The last piece of a pressure hull holds the propeller drive on the axis. z runs aft from its forward mouth, in mm.

- Forward neighbour: 119 across at z 0, tapering at a 12.5° half angle. Its plug reaches 35 inside: 97.8 across, then 95.9 with two 3.53 O-rings. It has six M5 threads at z 9, from 30° every 60°, and a 4 key pin at z 11, 240°, reaching radius 52.5.
- Drive housing, inserted from forward: 77 flange, aft face at z 78; then 42 across to z 124 and 35.94 to z 171. Two 2 mm O-rings sit at z 146 and 154.
- Four M3 screws pass the flange on radius 34.5, every 90°. Four M4 screw heads on radius 25 stand 4 aft of it.
- Propeller hub: 36 across, starting at z 176.
- Outside pressure 1.0 MPa in sea water.

Make 12 a year.

Depth acts on the drive's 36 mm end and pushes it forward with 1.0 × 1,018 = 1.0 kN, away from its seat. Four M3 screws therefore hold it, 255 N each, in threads 9 mm deep in the cone's shoulder.

The cone is turned from 6061-T6, hard anodised and painted. Its six countersinks are masked and stay bare, so the joint screws, set in zinc paste, bond it to the hull's zinc anodes. The outside runs straight from the neighbour's 119 mm to 42 mm at z 174, 2 mm ahead of the hub.

Inside, a 78 mm seat clears the flange by 0.5 mm a side, and a 60 mm recess clears the M4 heads. The bore narrows on a gentle slope to 36 mm at z 140, so the drive's O-rings slide in without meeting a sharp step. This 36 mm bore, 0.03 mm a side over the drive's 35.94 mm, keeps the drive on the axis.

The thinnest pressure wall is about 3.2 mm, beside the flange. Hoop stress there is 1.0 × 41 / 3.2 = 13 MPa. The forward mouth has a key notch and two prying slots.

The model, in build123d:

```python
"""End cone."""

from dataclasses import dataclass
from math import cos, radians, sin, tan
from build123d import *

NOSE_L = 375
CAP_BAND, RING_BAND = 8, 12
PAYLOAD_L, BATTERY_L, CONTROL_L = 436, 418, 234
TAIL_L, FIN_RING_L, END_L = 143, 74, 174
TAPER = 12.5  # half angle of the tail
TIP_R = 21
S_PAYLOAD = NOSE_L + CAP_BAND
S_RING = S_PAYLOAD + PAYLOAD_L
S_BATTERY = S_RING + RING_BAND
S_LUG_RING = S_BATTERY + BATTERY_L
S_CONTROL = S_LUG_RING + RING_BAND
S_TAIL = S_CONTROL + CONTROL_L
S_FIN_RING = S_TAIL + TAIL_L
S_END = S_FIN_RING + FIN_RING_L
S_TIP = S_END + END_L
END_SEAL_R = 48
SPIGOT_L, REGISTER_L, REGISTER_STEP, LEAD_IN = 35, 15, 1, 2.75
SCREW_ROW, JOINT_SCREWS = 9, 8
END_HEAD_R = 57
KEY_D = 4
KEY_AT = 11
KEY_PLAY = 0.3
KEY_ANGLE = 270
END_KEY_ANGLE = 240
PRY_W = 20
PRY_DEEP = 3
PRY_ANGLE = 0
END_PRY_ANGLE = 120
NOTCH_R = 1.5
S_MOTOR = 1782
MOTOR_SCREW_R = 25
DRIVE_FLANGE_D, DRIVE_FLANGE_T, DRIVE_SCREW_R = 77, 8, 34.5
LANTERN_D = 42
DRIVE_NOSE_D = 36
PITCHES = {2.5: 0.45, 3: 0.5, 4: 0.7, 5: 0.8, 6: 1, 8: 1.25, 10: 1.5, 12: 1.75, 33: 1.5}
CLEARANCE = {2.5: 2.9, 3: 3.4, 4: 4.5, 5: 5.5, 6: 6.6, 8: 9}
SUNK_HEAD = 2.24  # times the thread, ISO 10642
X = Vector(1, 0, 0)
Z = Vector(0, 0, 1)


def facing(point, out, across=None):
    """A place at point whose z is out."""
    return Plane(point, x_dir=across or (X if abs(Vector(out).normalized().Z) > 0.99 else Z), z_dir=out).location


def polar(r, angle, z=0):
    return Vector(r * cos(radians(angle)), r * sin(radians(angle)), z)


def spaced(count, first=0):
    return [first + k * 360 / count for k in range(count)]


def radial(z, r, angle):
    """A place on the hull's skin: z outward, x aft."""
    return facing(polar(r, angle, z), polar(1, angle))


def circle_of(r, angles, z, out=Z):
    return [facing(polar(r, a, z), out) for a in angles]


def tail_r(station):
    return TIP_R + (S_TIP - station) * tan(radians(TAPER))


def joint_row(z, r, count=JOINT_SCREWS):
    return [radial(z, r, a) for a in spaced(count, 180 / count)]


@dataclass
class Holes:
    """Like holes, each running down its place's z. depth is that of the full diameter."""
    places: list
    d: float
    depth: float
    tap: float = 0
    thread: float = 0
    sink: float = 0
    reamed: bool = False

    def cut(self):
        r = self.d / 2
        mouth = [(self.sink / 2, 0), (r, r - self.sink / 2)] if self.sink else [(r, 0)]
        if self.tap:
            mouth = [(self.tap / 2, 0), (self.tap / 2, -self.thread), (r, -self.thread)]
        corners = [(0, 0), *mouth, (r, -self.depth), (0, -self.depth - 0.6 * r)]
        drill = Solid.revolve(Face(Wire.make_polygon([(x, 0, z) for x, z in corners])), 360, Axis.Z)
        with Locations(*self.places):
            add(drill, mode=Mode.SUBTRACT)

    def threads(self):
        return [{"male": False, "d": self.tap, "pitch": PITCHES[self.tap], "from": p.position, "to": (p * Pos(0, 0, -self.thread)).position} for p in self.places]


def tapped(places, size, thread):
    return Holes(places, round(size - PITCHES[size], 2), thread + 2 * PITCHES[size], size, thread)


def sunk(places, size, wall, below=0):
    """For countersunk heads whose tops lie this far below the places."""
    return Holes(places, CLEARANCE[size], wall + 1, sink=SUNK_HEAD * size + 2 * below)


def drill(*patterns):
    for holes in patterns:
        holes.cut()


def half_section(*corners):
    """The section of a turned piece: corners (r, z), or (r, z, c) with a chamfer c, or a radius -c."""
    with BuildSketch(Plane.XZ) as section:
        Polygon(*[c[:2] for c in corners], align=None)
        for r, z, size in (c for c in corners if len(c) == 3):
            corner = section.vertices().sort_by_distance((r, z, 0))[0]
            chamfer(corner, size) if size > 0 else fillet(corner, -size)
    return section.sketch


def socket(mouth, way, seal_r):
    """Corners of a hull socket, from its mouth inward, with a 20 degree lead-in for the O-rings."""
    register = seal_r + REGISTER_STEP
    return [(register, mouth, 0.5), (register, mouth + way * REGISTER_L), (seal_r, mouth + way * (REGISTER_L + LEAD_IN))]


def socket_holes(mouth, way, seal_r, head_r, count=JOINT_SCREWS, below=0.3):
    return sunk(joint_row(mouth + way * SCREW_ROW, head_r + below, count), 5, head_r + below - seal_r, below)


def notches(pry_angle=PRY_ANGLE, key_angle=KEY_ANGLE):
    """Angle, width and depth of the two pry slots and the key's notch in a socket's mouth."""
    return [*[(a, PRY_W, PRY_DEEP) for a in spaced(2, pry_angle)], (key_angle, KEY_D + KEY_PLAY, KEY_AT + KEY_D / 2 + 0.5)]


def notch(mouth, seal_r, slots):
    for angle, width, depth in slots:
        with BuildSketch() as slot:
            RectangleRounded(2 * depth, width, NOTCH_R)
        extrude(radial(mouth, seal_r - 2, angle) * slot.sketch, 20, mode=Mode.SUBTRACT)


END_SCREWS = 6
DRIVE_SEAT = S_MOTOR + DRIVE_FLANGE_T - S_END
DRIVE_SCREW_ANGLES = spaced(4)
END_NOTCHES = notches(END_PRY_ANGLE, END_KEY_ANGLE)
END_CONE_HOLES = [socket_holes(0, 1, END_SEAL_R, END_HEAD_R, END_SCREWS, below=3), tapped(circle_of(DRIVE_SCREW_R, DRIVE_SCREW_ANGLES, DRIVE_SEAT, -Z), 3, 9)]

flange, heads, lantern, nose = DRIVE_FLANGE_D / 2 + 0.5, MOTOR_SCREW_R + 5, LANTERN_D / 2 + 2, DRIVE_NOSE_D / 2
with BuildPart() as part:
    revolve(half_section((TIP_R, END_L), (tail_r(S_END), 0), *socket(0, 1, END_SEAL_R), (END_SEAL_R, SPIGOT_L + 1), (45, SPIGOT_L + 4),
                         (flange, DRIVE_SEAT - 10), (flange, DRIVE_SEAT), (heads, DRIVE_SEAT, 0.5), (heads, DRIVE_SEAT + 7),
                         (lantern, DRIVE_SEAT + 30), (lantern, END_L - 48), (nose, END_L - 34), (nose, END_L, 0.3)), Axis.Z)
    notch(0, END_SEAL_R, END_NOTCHES)
    drill(*END_CONE_HOLES)

result = part.part
```
